- What it does: ties a moving carriage plate to the toothed belt that pulls it.
- Datum: top edge of the plate's front face, midway between its two threads (mm).
- Plate: 9 thick, with M4 threads 16 apart, 4.5 below the edge and 9 deep.
- Belt: 9 wide and 1.18 thick, running parallel to the face. Its middle is 6.35 in front of the face, and its teeth look down, 76.9 below the edge.
- A bought toothed plate, 30 × 20 × 4, presses the belt from below. Its two M3 screws are 16 apart, 15.5 in front of the face.
- Pull: up to 52 N along the belt, either way, when the motor stalls.
- A fixed beam stands 8 behind the face, from 25 below the edge.
- Free space in front: 30.
- 300 a year.

The belt runs 77 mm below the plate's top edge, so the clamp is mostly a lever. A solid block of aluminium 6061, 30 × 20 × 77 mm, hangs down from the plate's front. A folded bracket would be lighter but would give along the belt's pull. It is milled in few set-ups and anodised.

The 52 N pull acts 72 mm below the screws: 3.7 N m, or about 235 N on each of two M4 screws 16 mm apart. In the 30 mm deep section it makes about 2 MPa, even through the screws' counterbores. The screws' heads are sunk 8 mm from the front.

A step as deep as the belt is thick, 1.18 mm, is cut into the rear of the underside. The belt lies in it with 0.5 mm to spare at its front edge, and the toothed plate closes it from below. The M3 threads sit in the land in front, so no screw passes through the belt.

CAD program (build123d, mm):

```python
"""X belt clamp."""

from itertools import product as each_of
from typing import NamedTuple
from build123d import *

Y = Vector(0, 1, 0)
Z = Vector(0, 0, 1)
UP = (Align.CENTER, Align.CENTER, Align.MIN)
CUT = Mode.SUBTRACT


class Block(NamedTuple):
    """The room that a piece or feature takes. A piece's origin is the middle of its block's underside."""
    left: float
    right: float
    front: float
    back: float
    bottom: float
    top: float

    def but(self, **faces):
        return self._replace(**faces)

    def mirrored(self):
        return self.but(left=-self.right, right=-self.left)

    @property
    def size(self):
        return Vector(self.right - self.left, self.back - self.front, self.top - self.bottom)

    @property
    def middle(self):
        return Vector(self.left, self.front, self.bottom) + self.size / 2

    @property
    def at(self):
        return Pos(self.middle.X, self.middle.Y, self.bottom)


class Screws(NamedTuple):
    """A pattern of screws or studs. It places them, and gives the holes to both pieces that they join."""
    name: str
    kind: str
    d: int
    length: float
    way: Vector  # where the shanks point
    points: list  # where the heads bear
    sunk: float = 0  # depth of the counterbores

    def nuts(self, name, kind, grip):
        """The nuts that bear from the other side."""
        return Screws(name, kind, self.d, self.length - grip, -self.way, [point + self.way * grip for point in self.points])

    @property
    def places(self):
        return [Plane(point, z_dir=-self.way).location for point in self.points]


class Guide(NamedTuple):
    """A miniature ball rail and its carriage."""
    wide: float
    high: float
    pitch: float
    seat: float  # height at which the rail's screws bear
    top: float
    gap: float
    block_wide: float
    block_long: float
    steel: float  # the carriage's body between its plastic end caps
    along: float
    across: float


class Drive(NamedTuple):
    """A toothed belt and its pulleys."""
    turn: float  # travel a turn
    outer: float
    face: float
    flange: float
    rim: float
    hub: float
    bore: float
    set_screw: int
    belt_wide: float
    belt_thick: float


def about(middle, pitch, count=2):
    return tuple(middle + pitch * (i - (count - 1) / 2) for i in range(count))


def grid(*axes):
    return [Vector(point) for point in each_of(*[a if isinstance(a, tuple) else (a,) for a in axes])]


CAP, BUTTON, SUNK = SCREW_KINDS = "ISO4762", "ISO7380", "ISO10642"
PITCH = {3: 0.5, 4: 0.7, 5: 0.8, 6: 1, 8: 1}  # the tapped M8 threads have the fine pitch
CLEAR = {3: 3.4, 4: 4.5, 5: 5.5, 6: 6.6, 8: 9}
COUNTERBORE = {3: 6.5, 4: 7.5, 5: 10, 6: 11}
MGN15 = Guide(15, 10, 40, 5.5, 16, 4, 32, 42.1, 26.7, 20, 25)
HTD3 = Drive(72, 22.16, 10.3, 26, 1.2, 7.5, 8, 4, 9, 1.18)
BEAM, TUBE_HIGH, WALL = Block(-335, 335, 432, 495.5, 274, 375), 101.6, 6.35  # the tube's top is faced for the rails
BEAM_INSIDE = Block(BEAM.left, BEAM.right, BEAM.front + WALL, BEAM.back - WALL, BEAM.bottom + WALL, BEAM.bottom + TUBE_HIGH - WALL)
X_MOTOR = Vector(-282, BEAM_INSIDE.front, 312)
X_BELT = 417.65
CARRIAGE = Block(-278, -158, 424, 504, BEAM.top + MGN15.top, 400)
X_CLAMP = Block(-225, -195, 404, CARRIAGE.front, X_MOTOR.Z + HTD3.outer / 2, CARRIAGE.top)
X_GRIP = X_CLAMP.but(bottom=X_CLAMP.bottom - 4, top=X_CLAMP.bottom)
X_CLAMP_SCREWS = Screws("X clamp screw", CAP, 4, 20, Y, grid(about(X_CLAMP.middle.X, 16), X_CLAMP.back - 12, CARRIAGE.middle.Z), sunk=8)
X_GRIP_SCREWS = Screws("X grip screw", CAP, 3, 10, Z, grid(about(X_CLAMP.middle.X, 16), X_CLAMP.front + 4.5, X_GRIP.bottom))


def solid(block, radius=0, axis=Axis.Z, mode=Mode.ADD):
    """A block, with its edges along the axis rounded."""
    with BuildPart() as tool:
        with Locations(block.middle):
            Box(*block.size)
        if radius:
            fillet(tool.edges().filter_by(axis), radius)
    add(tool.part, mode=mode)


def drill(points, way, d, depth):
    with Locations(*[Plane(point, z_dir=way) for point in points]):
        Cylinder(d / 2, depth, align=UP, mode=CUT)


def cleared(*patterns):
    """Clearance holes, with their counterbores or countersinks."""
    for screws in patterns:
        drill(screws.points, screws.way, CLEAR[screws.d], screws.length)
        if screws.sunk:
            drill(screws.points, -screws.way, COUNTERBORE[screws.d], screws.sunk)
        if screws.kind == SUNK:
            with Locations(*[Plane(point, z_dir=screws.way) for point in screws.points]):
                Cone(1.12 * screws.d, screws.d / 2, 0.62 * screws.d, align=UP, mode=CUT)


def tapped(*patterns, through=False):
    """Threads go 1.5 pitches past the screws' tips and their core holes as far again, or they go through."""
    for screws in patterns:
        pitch = PITCH[screws.d]
        drill(screws.points, screws.way, screws.d, screws.length + (5 if through else 1.5 * pitch))
        drill(screws.points, screws.way, screws.d - pitch, screws.length + 3 * pitch)


def own(piece, block):
    """The piece about its own origin."""
    with BuildPart() as moved:
        add(block.at.inverse() * piece.part)
    return moved.part


with BuildPart() as clamp:
    solid(X_CLAMP)
    solid(X_CLAMP.but(front=X_BELT - HTD3.belt_wide / 2 - 0.5, top=X_CLAMP.bottom + HTD3.belt_thick), mode=CUT)
    cleared(X_CLAMP_SCREWS)
    tapped(X_GRIP_SCREWS)

result = own(clamp, X_CLAMP)
```
